- Closes one end of the rectangular frame that carries a router's vacuum table. Both ends use the same piece: 600 a year.
- The frame is 1270 wide outside. Its long sides are 120 wide and 120 high, with ends cut at 45 degrees.
- Drilling can press down with 2.4 kN at mid-length; the supports beneath are 1040 apart.
- At one end a sheet stop is fitted to the outer face, 300 to the left of the middle as seen from outside: two M8 screws, 96 apart, 59 above the frame's underside. The stop's bracket bears on the frame down to 45 below the screws.
- A hand-pushed sheet pulls outward on the stop with 0.3 kN, 136 above the screws.
- Air tubes and a switch lead must pass through the frame 85 from the stop's middle, toward the frame's middle, and 43 above its underside.

The long sides fix the outside size and the mitre, which leaves the wall and the holes. I use 120 x 120 x 8 tube in S235, mitred on the saw to 1270 outside. Loaded at mid-length it bends at most 2430 x 1040³ / (48 x 210,000 x 6.8e6) = 0.04 mm, so drilled depths hardly change.

The stop levers on its lower edge: 0.3 x (136 + 45) / 45 = 1.2 kN, shared by two M8 threads cut straight into the 8 mm wall. No nuts are needed inside a closed tube.

A 16 mm hole goes through both walls for the tubes and the lead. The holes are drilled in both copies, although only one end uses them, so there is a single piece to stock. The sharp mitre edges are rounded by 0.2.

CAD program (FreeCAD, mm):

```python
"""End riser, drawn about the middle of its tube. The heights named below count from the floor; the frame's underside is at DECK_Z."""

import math
import FreeCAD as App
import Part
from FreeCAD import Vector


def pair(half, middle=0):
    return (middle - half, middle + half)


FRAME_TUBE = (120, 120, 8)
DECK_Z = 705
RISER_W = 1270
MITRE_ROUND = 0.2  # the mitres' knife edges are dressed
RISER_Z = DECK_Z + FRAME_TUBE[1] / 2
TUBE_HOLE = 16  # for a pair of air tubes and the switch's lead
END_PIN_Y = -300
PIN_SEAT_Z = 794
PIN_SCREWS = [(u, PIN_SEAT_Z - 30) for u in pair(48)]
PIN_AIR = (85, 748)  # where the air tubes and the switch's lead pass the frame beside each pin


def drill(shape, d, depth, places):
    """Holes from the given points toward +y."""
    return shape.cut([Part.makeCylinder(d / 2, depth, Vector(*place), Vector(0, 1, 0)) for place in places])


def rounded_bar(w, h, r, length):
    """Bar along x with rounded corners, centred on the origin."""
    bar = Part.makeBox(length, w, h, Vector(-length / 2, -w / 2, -h / 2))
    return bar.makeFillet(r, [e for e in bar.Edges if e.BoundBox.XLength > length / 2])


def tube(section, length):
    """Cold-formed hollow section (EN 10219), along x, centred on the origin."""
    w, h, wall = section
    outer = rounded_bar(w, h, 2 * wall, length)
    inner = rounded_bar(w - 2 * wall, h - 2 * wall, wall, length)
    return outer.cut(inner)


def riser(length, pins):
    """One side of the table's frame, along x, mitred at both ends, its outer face toward -y."""
    w, h, wall = FRAME_TUBE
    stock = tube(FRAME_TUBE, length + 2)  # the mitres trim it to length
    corners = [
        Vector(-length / 2 - 1, -w / 2 - 1, -h),
        Vector(length / 2 + 1, -w / 2 - 1, -h),
        Vector(length / 2 - w - 1, w / 2 + 1, -h),
        Vector(w + 1 - length / 2, w / 2 + 1, -h),
    ]
    mitres = Part.Face(Part.makePolygon(corners + corners[:1])).extrude(Vector(0, 0, 2 * h))
    body = stock.common(mitres).Solids[0]
    # all edges but the long ones along x
    body = body.makeFillet(MITRE_ROUND, [e for e in body.Edges if e.BoundBox.XLength < length / 2])
    body = drill(body, 8, wall, [(x + u, -w / 2, z - RISER_Z) for x in pins for u, z in PIN_SCREWS])
    return drill(body, TUBE_HOLE, w, [(x - math.copysign(PIN_AIR[0], x), -w / 2, PIN_AIR[1] - RISER_Z) for x in pins])


result = riser(RISER_W, (END_PIN_Y,))
Part.show(result)
```
